A display figure stands on four hollow limbs. Each limb is a steel tube, 32 mm outside with a 1.5 mm wall, which comes down upright on a base frame of 40 mm square tube. Under a hand there is one such tube; under a heel two of them meet in a T. Design the plate that ends the limb and also, turned to face it, tops the frame. The joint must come apart with spanners, from above at the hands and from below at the heels.

Each limb carries about 150 N, up to 450 mm off the line of its foot, so allow 67 N m. Visitors lean on the figure too. Both frames are weldments and won't line up exactly. It stands outdoors at times. We need eight per figure, 480 a year.

One plate for both halves of the joint means one drawing and one cutting file. It is 108 mm square, laser-cut from 4 mm S355.

Four 13.5 mm holes for M12 bolts lie on an 80 mm square. That puts them in the corners, 40 mm from both centre lines, so they miss a single frame tube as well as a T of two. A nut's corner still clears the tube's side by 9.6 mm. With such holes in both plates, the weldments may be 1.5 mm out.

The 67 N m pulls each of two bolts with 67 / (2 x 0.08) = 420 N. At the limb tube's edge, 24 mm away, that bends the plate with 20 N m, about 70 MPa over its width. S355 leaves a good reserve for people who lean. A 20 mm drain hole lies inside the limb tube's 29 mm bore. As drawn it doesn't drain: the frame tube is 40 mm wide, and its unbroken top wall shuts the hole from below. So the frame's designer is asked, before the frame is made, for a 10 mm hole in that tube's top wall, in the middle of each drain hole, and another in its underside, clear of whatever it rests on. The drain hole leaves 5 mm all round the upper one, so a plate that is welded on a little out of place still drains.

The part in build123d (millimetres):

```python
"""Foot plate."""

import math
from functools import cache
from build123d import *

FOOT, FOOT_T, FOOT_BOLTS, FOOT_DRAIN = 108, 4, 80, 20


def way(degrees, length=1.0):
    return Vector(length * math.cos(math.radians(degrees)), length * math.sin(math.radians(degrees)))


def peg(a, b, d):
    a, b = Vector(a), Vector(b)
    return Solid.make_cylinder(d / 2, (b - a).length, Plane(a, z_dir=b - a))


def bent(points, radii, closed=False):
    """A path through the corners, each rounded by its radius."""
    points = [Vector(p) for p in points]
    corners = range(len(points)) if closed else range(1, len(points) - 1)
    radii = [radii] * len(corners) if isinstance(radii, (int, float)) else radii
    turns = []
    for k, r in zip(corners, radii):
        p = points[k]
        a, b = (points[k - 1] - p).normalized(), (points[(k + 1) % len(points)] - p).normalized()
        half = math.radians(a.get_angle(b)) / 2
        turns.append((p + a * (r / math.tan(half)), p + (a + b).normalized() * (r / math.sin(half) - r), p + b * (r / math.tan(half))))
    edges, here = [], turns[-1][2] if closed else points[0]
    for start, middle, end in turns:
        edges += [Edge.make_line(here, start), Edge.make_three_point_arc(start, middle, end)]
        here = end
    return Wire(edges if closed else [*edges, Edge.make_line(here, points[-1])])


CLEAR = {3: 3.4, 4: 4.5, 5: 5.5, 6: 6.6, 8: 9, 10: 11, 12: 13.5}
Z = Vector(0, 0, 1)


def square(pitch, turn=0):
    return [way(45 + 90 * k + turn, pitch / math.sqrt(2)) for k in range(4)]


def plate(outline, thickness, holes=(), windows=(), cross=None):
    """Flat plate with round holes (x, y, diameter) and windows; cross: a set screw's hole, from the -x edge to the bore at the origin."""
    with BuildPart() as part:
        with BuildSketch():
            add(outline)
            for x, y, d in holes:
                with Locations((x, y)):
                    Circle(d / 2, mode=Mode.SUBTRACT)
            for window in windows:
                add(window, mode=Mode.SUBTRACT)
        extrude(amount=thickness, dir=Z)
        if cross:
            add(peg((-100, 0, thickness / 2), (0, 0, thickness / 2), cross), mode=Mode.SUBTRACT)
    return part.part


def rounded(points, r=8):
    face = Face(bent(points, r, closed=True))
    return face if face.normal_at().Z > 0 else -face


def rectangle(x0, x1, y0, y1, r=5):
    return rounded([(x0, y0), (x1, y0), (x1, y1), (x0, y1)], r)


def drilled(points, d):
    return [(p.X, p.Y, d) for p in points]


@cache
def make_foot_plate():
    return plate(rectangle(-FOOT / 2, FOOT / 2, -FOOT / 2, FOOT / 2, 14), FOOT_T, [(0, 0, FOOT_DRAIN), *drilled(square(FOOT_BOLTS), CLEAR[12])])


result = make_foot_plate()
```
